- A linear actuator tilts a robot's cargo box. This part spreads its force from a clevis into the box's thin sheets.
- Datum: the box's pivot, x forward, z up, in mm.
- Below: a 3 mm floor sheet, top at z = 118. It has a slot 68 wide in front of x = -352.
- Behind: a 2 mm bulkhead, front face at x = -372, which starts at z = 126. Both sheets may be drilled as needed.
- In front: the clevis, 54 wide, back face at x = -352, with M6 threads at y = ±19, z = 129.
- The actuator pushes with up to 2 kN, backward and about 31 degrees upward.
- Cables pass outside |y| = 125, and a cargo floor lies above z = 150.
- Dry inside the box. 50 a year.

The gap between bulkhead and clevis is 20 mm, so a piece of 20 mm square 6061 bar fits without any milling of its faces. It is sawn to 200 mm, which keeps it 25 mm clear of the cables on each side, and then drilled and tapped.

The backward part of the push is 2,000 x cos 31 = 1.7 kN. If only the outermost screws at y = ±85 held the bar, it would see 857 x 66 = 57 N m. At the weakest section, through a clevis screw's counterbore, that makes about 83 MPa. The upward part, held by the floor's screws, adds about 15, and the sum is little over a third of the alloy's yield.

Two M6 screws go in from behind, with their heads sunk so that the bulkhead lies flat. Four M5 screws hold the bulkhead, at z = 132, the middle of the 12 mm where sheet and bar overlap. Two more come up through the floor.

The part in CadQuery (millimetres):

```python
"""Yoke."""

import cadquery as cq

SIDES = LEFT, RIGHT = 1, -1
HEAVY_SHEET = 3
FLOOR = 115
BED_TOP = FLOOR + HEAVY_SHEET
BULKHEAD, YOKE, YOKE_HALF = -372, 20, 100
YOKE_Z = BED_TOP + YOKE / 2

CLEARANCE = {2.5: 2.9, 2.9: 3.4, 3: 3.4, 4: 4.5, 5: 5.5, 6: 6.6}

# Places on the bulkhead side of the yoke, as (z, y) from the middle of that face
BULKHEAD_SCREWS = [(4, side * y) for y in (38, 85) for side in SIDES]
CLEVIS_SCREWS = [(1, side * 19) for side in SIDES]

bulkhead_side = cq.Workplane("ZY", origin=(BULKHEAD, 0, YOKE_Z))

yoke = (
    cq.Workplane("XY", origin=(BULKHEAD + YOKE / 2, 0, YOKE_Z))
    .box(YOKE, 2 * YOKE_HALF, YOKE)
    # tapped through for the yoke screws
    .faces(">Z")
    .workplane()
    .pushPoints([(0, side * 55) for side in SIDES])
    .hole(5)
    # tapped through for the bulkhead screws
    .copyWorkplane(bulkhead_side)
    .pushPoints(BULKHEAD_SCREWS)
    .hole(5)
    # counterbored clearance holes for the clevis screws
    .copyWorkplane(bulkhead_side)
    .pushPoints(CLEVIS_SCREWS)
    .cboreHole(CLEARANCE[6], 11, 6.5)
)

result = yoke
```
